A ball screw in an electric cylinder turns at up to 3,660 rpm inside a hollow rod, and its long free end would whirl near that speed. This part supports the tip. It sits on an 8 mm journal, 8 mm long, between the screw's shoulder (a 13 mm face) and a circlip, and runs in the rod's drawn 21 mm bore, which slides past it at 305 mm/s. Loads are light, grease is present and the inside may reach 90 °C. Air and grease must be able to pass from one side to the other. One per cylinder, 1,000 cylinders a year.

The rim can rub at π × 20.6 mm × 61 turns/s, about 4 m/s, against a stainless bore that must not be scored. Acetal slides well there with a little grease. A plain ring is quickly turned from rod at this volume.

The outside is 20.6 mm, giving 0.4 mm of play. From 20 to 90 °C acetal grows by about 110 × 10⁻⁶ × 70 × 20.6 = 0.16 mm, so 0.24 mm remains for the tolerance of a drawn bore. The bore is 8.1 mm and the length 7.9 mm, so the guide floats on its journal and can turn at its own speed.

Three 2 mm holes on a 14.5 mm circle, almost wholly outside the screw's shoulder, let air and grease through, so the guide doesn't act as a piston. Chamfers on both outer edges ease it into the rod.

The part in build123d (millimetres):

```python
"""Tip guide."""

from build123d import *

LEAD_IN = 0.5
JOURNAL_D = 8
GUIDE_D, GUIDE_L, GUIDE_PLAY, VENT_D, VENT_PCD, VENTS = 20.6, 8, 0.1, 2, 14.5, 3  # the guide stays free in the rod's drawn bore when it is hot


def chamfered(outline):
    """The corners (diameter, z) of a turned outline; a third number chamfers that corner."""
    corners = []
    for k, (d, z, *size) in enumerate(outline):
        for other in (outline[k - 1], outline[(k + 1) % len(outline)]) if size else ():
            way = Vector((other[0] - d) / 2, other[1] - z).normalized() * size[0]
            corners.append((d + 2 * way.X, z + way.Y))
        if not size:
            corners.append((d, z))
    return corners


def half_section(*outline):
    """The sketch to revolve about z."""
    with BuildSketch(Plane.XZ) as sketch:
        with BuildLine():
            Polyline([(d / 2, z) for d, z in chamfered(outline)], close=True)
        make_face()
    return sketch.sketch


with BuildPart() as guide:
    bore, length = JOURNAL_D + GUIDE_PLAY, GUIDE_L - GUIDE_PLAY
    revolve(half_section((bore, 0), (GUIDE_D, 0, LEAD_IN), (GUIDE_D, length, LEAD_IN), (bore, length)))
    with PolarLocations(VENT_PCD / 2, VENTS):  # air and grease pass as the rod moves
        Hole(VENT_D / 2)

result = guide.part
```
